Face of a 32 A, 380 V, IP44 outlet. Datum: mouth centre; z outward, y up.

- Plug, IEC 60309-2: bore 65.3, carrier 51.8, depth 46; keyway 7.6 wide to y −39.6. Pins on a 30.3 circle: 8 mm at 270°, 6 mm at 54, 126, 198 and 342°.
- Contact tubes, 10 and 8 mm outside, come from behind to z −2.8 and −10.5.
- A rear plate holds them: three 2.9 mm screws on radius 29 at 90, 174 and 306°.
- Cover: its plane passes 23 mm behind the mouth; the axis leans 15° down. Four 5 mm screws at 60 × 68, centred 2.8 higher; 2 mm gasket.
- A 4 × 3 mm bolt crosses the keyway at z −28 and holds a 150 N pull.
- A T-shaped plunger, 13 wide with a 6.4 stem, slides through the floor at y −30.6.
- Lid arm, 27.6 wide, on a 5/3 mm stepped pin at y 42, z −14. Its spring, of 1 mm wire, coils round the pin; the fixed leg, at x 13.4, y 38.8, runs back to z −25 and presses down on this part.

Live tubes, a plug's knocks and a lean of 15° meet in one piece. I mould it in PA6 V0, which is tough and flame-retardant, and draw it along the socket's axis so that the deep bore needs only 0.6° of draft.

The flange, 80 × 93 × 4 mm, then lies oblique in the mould. Its gasket recess has sides tapered by 16° to release. The recess is 1.6 mm deep, which squeezes the gasket by 20%, and pads let the screws clamp solidly.

The bolt runs in a guide with about 0.2 mm of play a side through both keyway walls, about 2.5 mm thick. A chamber on each side, shut by the rear plate, catches splashes short of the wiring. The right one isn't sealed: the bolt enters through its outer wall with about 0.4 mm of play a side, so a little water could still pass there. After the IP44 splash test, done with a plug in and with the lid shut, I'd open the box and check that none has reached a live part. Side cores form this guide and the hinge holes.

Ribs behind the carrier give each contact tube its own cell. The hinge ears stand 28.4 mm apart, with holes 0.08 mm under the pin.

The model, in build123d:

```python
"""Socket body."""

from math import cos, radians, sin, tan
from build123d import *

DRAFT, FINE, WALL, PLAY = 1, 0.6, 2.5, 0.3
CUT = Mode.SUBTRACT
SQUEEZE = 0.2
SOCKET_X, SOCKET_Y, SOCKET_Z, TILT = -27.5, 2.5, 23, 15
COLLAR_R = 35.3
BORE_R = 32.65
CARRIER_D = 51.8
DEPTH = 46
KEYWAY_W, KEYWAY_REACH = 7.6, 39.6
PIN_CIRCLE, PHASE_PIN, EARTH_PIN = 30.3, 6, 8
PIN_ANGLES = {"L1": 198, "L2": 126, "L3": 54, "N": 342, "PE": 270}
FUNNEL_D, FUNNEL_DEPTH = 14, 4
REAR = -DEPTH - WALL
FLANGE_W, FLANGE_H, FLANGE_R, FLANGE_T, FLANGE_Y = 80, 93, 7, 4, 5.3
FLANGE_HOLES = GridLocations(60, 68, 2, 2)
GASKET_T, GASKET_W = 2, 3.1
STUD_R, STUD_ANGLES, STUD_D, STUD_H = 29, (90, 174, 306), 6.2, 8  # retainer bosses
SLEEVE_END = -69
PHASE_SUNK = 10.5
EARTH_SUNK = 2.8
PLUNGER_Y = -30.6
LOCK_W, LOCK_REACH, LOCK_WALL = 37, 41, 1.8  # housing of the bolt
HINGE_Y = 42
HINGE_Z = -14
EAR_IN = 14.2
EAR_OUT = 17.4
PIN_D = 5
PIN_TIP_D = 3
PIN_PRESS = 0.08
COIL_R = 3.2
COIL_WIRE = 1
SLIDE_Z = -12
BOLT_TOP = -22.2
BOLT_W = 4
BOLT_T = 2.5
MOUTH = Pos(SOCKET_X, SOCKET_Y, SOCKET_Z) * Rot(TILT, 0, 0)
FLANGE = Plane(MOUTH.inverse() * Pos(SOCKET_X, FLANGE_Y))


def level(z):
    return Plane.XY.offset(z)


def polar(r, angle):
    return r * cos(radians(angle)), r * sin(radians(angle))


def peg(d, start, end, draft=DRAFT, mode=Mode.ADD):
    """A round boss or hole along z at the current locations: d across at start, drafted toward end."""
    length = abs(end - start)
    root = Plane((0, 0, start), z_dir=(0, 0, end - start))
    tip = d / 2 - length * tan(radians(draft))
    add(Solid.make_cone(d / 2, tip, length, root) if draft else Solid.make_cylinder(d / 2, length, root), mode=mode)


def drafted(amount, draft=DRAFT, mode=Mode.ADD):
    """Extrudes the last sketch along z and drafts its sides."""
    pull = Axis((0, 0, 0), (0, 0, amount))
    solids = []
    for prism in extrude(amount=abs(amount), dir=pull.direction, mode=Mode.PRIVATE).solids():
        root, *sides, _ = prism.faces().sort_by(pull)
        solids.append(prism.draft(sides, Plane(root.center(), z_dir=pull.direction), draft))
    add(solids, mode=mode)


def edges_at(part, z):
    return [e for e in part.edges() if all(abs((e @ t).Z - z) < 0.001 for t in (0, 0.5, 1))]


def keyed(radius):
    """A circle with the keyway's bulge at 6 h."""
    width = KEYWAY_W + 2 * (radius - BORE_R)
    with BuildSketch() as outline:
        Circle(radius)
        SlotCenterPoint((0, -20), (0, KEYWAY_W / 2 - KEYWAY_REACH), width)
    return outline.sketch


def opening(grow=0):
    """The hole that passes the leaning socket, about the flange's middle"""
    with BuildSketch() as hole:
        with Locations((0, SOCKET_Y - FLANGE_Y + SOCKET_Z * tan(radians(TILT)))):
            SlotOverall(74.8 + 2 * grow, 70.2 + 2 * grow, rotation=90)
            with Locations((0, -36.5)):
                RectangleRounded(LOCK_W + 2 + 2 * grow, 16 + 2 * grow, 2 + grow)
    return hole.sketch


def tee(grow=0):
    """The plunger's section: a bar under the plug's shroud and a stem in the keyway."""
    with BuildSketch() as section:
        with Locations((0, 1.6)):
            Rectangle(13 + 2 * grow, 4.4 + 2 * grow)
        SlotCenterPoint((0, -2.5), (0, -5), 6.4 + 2 * grow)
    return section.sketch


def lock_outline(grow=0):
    """The bolt's housing, on both sides of the keyway"""
    with BuildSketch() as outline, Locations((0, 8 - LOCK_REACH)):
        RectangleRounded(LOCK_W + 2 * grow, 16 + 2 * grow, 2.5 + grow)
    return outline.sketch


def bolt_section():
    """Its front lies along the cover, its back square to the plug"""
    with BuildSketch() as section, Locations((BOLT_TOP, SLIDE_Z)):
        Polygon((0, 0), (-BOLT_W, 0), (0.05 - BOLT_W, -BOLT_T - BOLT_W * tan(radians(TILT))), (-0.05, -BOLT_T), align=None)
    return section.sketch


def bolt_way(reach=LOCK_W):
    """The bolt's close guide across the keyway, above its gutter, so that water runs on out of the mouth"""
    with BuildPart() as guide:
        with BuildSketch(Plane.YZ.offset(SOCKET_X - 13.5)):
            offset(bolt_section(), 0.1, kind=Kind.INTERSECTION)
        extrude(amount=reach)
        draft(guide.faces().sort_by(Axis.X)[1:-1], Plane.YZ.offset(SOCKET_X - 13.5), -0.5)
    return MOUTH.inverse() * guide.part


def sleeve_length(pin):
    """The earth sleeve stands forward, so that it mates first and parts last."""
    return -SLEEVE_END - (PHASE_SUNK if pin == PHASE_PIN else EARTH_SUNK)


phases = [polar(PIN_CIRCLE / 2, a) for net, a in PIN_ANGLES.items() if net != "PE"]
earth = polar(PIN_CIRCLE / 2, PIN_ANGLES["PE"])
hinge = FLANGE.to_local_coords(Vector(0, HINGE_Y, HINGE_Z))
ear_r, recess = FLANGE_H / 2 - hinge.Y, GASKET_T * (1 - SQUEEZE)
with BuildPart() as body:
    with BuildSketch(level(-33)):  # collar
        add(keyed(COLLAR_R + 33 * tan(radians(1.5))))
    drafted(33, 1.5)
    split(bisect_by=FLANGE.offset(2))
    with BuildPart() as flange:
        with BuildSketch(FLANGE):
            RectangleRounded(FLANGE_W, FLANGE_H, FLANGE_R)
        extrude(amount=FLANGE_T)
        fillet(flange.faces().sort_by(Axis((0, 0, 0), FLANGE.z_dir))[-1].edges(), 1.4)
        with BuildSketch(FLANGE):  # gasket recess
            RectangleRounded(FLANGE_W - 2.4, FLANGE_H - 2.4, FLANGE_R - 1.2)
        extrude(amount=recess, taper=TILT + DRAFT, mode=CUT)
        with BuildSketch(FLANGE.offset(recess)):  # pads through which the screws clamp
            with Locations(*FLANGE_HOLES.local_locations):
                Circle(6.5)
            add(opening(GASKET_W + 1.4), mode=CUT)
        extrude(amount=-recess, taper=TILT + DRAFT)
    front = body.faces().filter_by(lambda f: FLANGE.offset(FLANGE_T).contains(f.center(), 0.001)).sort_by(SortBy.AREA)[-1]
    fillet(front.inner_wires()[0].edges(), 1)
    with BuildPart():  # barrel behind the flange
        with BuildSketch(level(-8)):
            add(keyed(COLLAR_R - 0.2))
            add(lock_outline())
        drafted(REAR + 8, FINE)
        split(bisect_by=FLANGE.offset(2), keep=Keep.BOTTOM)
    with BuildPart(mode=CUT):  # a chamber on each side of the keyway, shut by the retainer
        with BuildSketch(level(REAR)):
            add(lock_outline(-LOCK_WALL))
            add(keyed(COLLAR_R - 0.6), mode=CUT)
        drafted(-REAR - 8, FINE)
        split(bisect_by=FLANGE.offset(1), keep=Keep.BOTTOM)
    with BuildPart():  # hinge ears
        with BuildSketch(Plane(FLANGE.origin, FLANGE.y_dir, FLANGE.x_dir)) as ear:
            Polygon((26, 3), (FLANGE_H / 2, 2), (FLANGE_H / 2, hinge.Z + 4), (26, hinge.Z + 10), align=None)
            fillet(ear.vertices().group_by(Axis.X)[-1].sort_by(Axis.Y)[-1], ear_r)
        extrude(amount=20, both=True)
        for half, draft, mode in ((EAR_OUT - 0.1, -FINE, Mode.INTERSECT), (EAR_IN + 0.1, FINE, CUT)):
            with BuildSketch():
                Rectangle(2 * half, 120)
            drafted(-36, draft, mode)
    with BuildPart():  # ledge for the lid spring's leg
        with BuildSketch(level(-33)), Locations((EAR_IN - 0.5, HINGE_Y - COIL_R - COIL_WIRE / 2 + 0.1)):
            Rectangle(3, 1.8, align=(Align.CENTER, Align.MAX))
        drafted(11, FINE)
        split(bisect_by=FLANGE.offset(2))
    with BuildSketch():
        add(keyed(BORE_R))
    drafted(-DEPTH, FINE, CUT)
    with Locations((0, KEYWAY_W / 2 - KEYWAY_REACH)):  # lead-in for the plug's key
        peg(KEYWAY_W + 1.6, 0, -1.2, 45, CUT)
    with BuildPart() as carrier:
        peg(CARRIER_D, 0, -DEPTH, -FINE)
        with Locations(*phases):
            peg(FUNNEL_D, 0, -FUNNEL_DEPTH, 3, CUT)
        with Locations(earth):
            peg(11.4, 0, -1.2, 40, CUT)
        fillet(edges_at(carrier, 0), 0.6)
    with BuildPart(mode=CUT):  # a cell for each sleeve
        peg(CARRIER_D - 3.4, REAR, -WALL, FINE)
        peg(12.8, 0, REAR, FINE, CUT)
        with BuildSketch(), PolarLocations(PIN_CIRCLE / 2, 5, 90):
            Rectangle(22, 2.3)
        drafted(REAR, FINE, CUT)
        with Locations(*phases):
            peg(FUNNEL_D + 4.8, 0, -FUNNEL_DEPTH - 1.5, mode=CUT)
        with BuildSketch(), Locations(*[Rot(Z=a) * Pos(CARRIER_D / 2) for net, a in PIN_ANGLES.items() if net != "PE"]):
            Rectangle(10, FUNNEL_D)  # each funnel meets the wall squarely: no feather edge in the core
        drafted(-FUNNEL_DEPTH - 1.5, FINE, CUT)
    peg(9, REAR, -WALL, FINE, CUT)
    for places, pin in ((phases, PHASE_PIN), ([earth], EARTH_PIN)):
        seat = SLEEVE_END + sleeve_length(pin) + PLAY
        with Locations(*places):
            peg(pin + 5.6, -1 - (FUNNEL_DEPTH if pin == PHASE_PIN else 0), seat - 2.5)
            peg(pin + 3.2, seat - 2.5, seat, 8, CUT)
            peg(pin + 1.1, seat, 0, FINE, CUT)
    with Locations(*[polar(STUD_R, a) for a in STUD_ANGLES]):
        peg(STUD_D, REAR, REAR - STUD_H)
        peg(2.4, REAR - STUD_H, REAR + 0.5, FINE, CUT)
    with BuildSketch(level(REAR)), Locations((0, PLUNGER_Y)):
        add(tee(0.2))
    extrude(amount=WALL, mode=CUT)
    add(bolt_way(), mode=CUT)
    with Locations(*[FLANGE.from_local_coords(h.position + (0, 0, FLANGE_T / 2)) for h in FLANGE_HOLES]):
        peg(6.1, -3, 3, 0, CUT)
    for d, reach in ((PIN_D, 20), (PIN_TIP_D, -20)):
        with BuildSketch(Plane.YZ), Locations((HINGE_Y, HINGE_Z)):
            Circle((d - PIN_PRESS) / 2)
        extrude(amount=reach, mode=CUT)

result = body.part
```
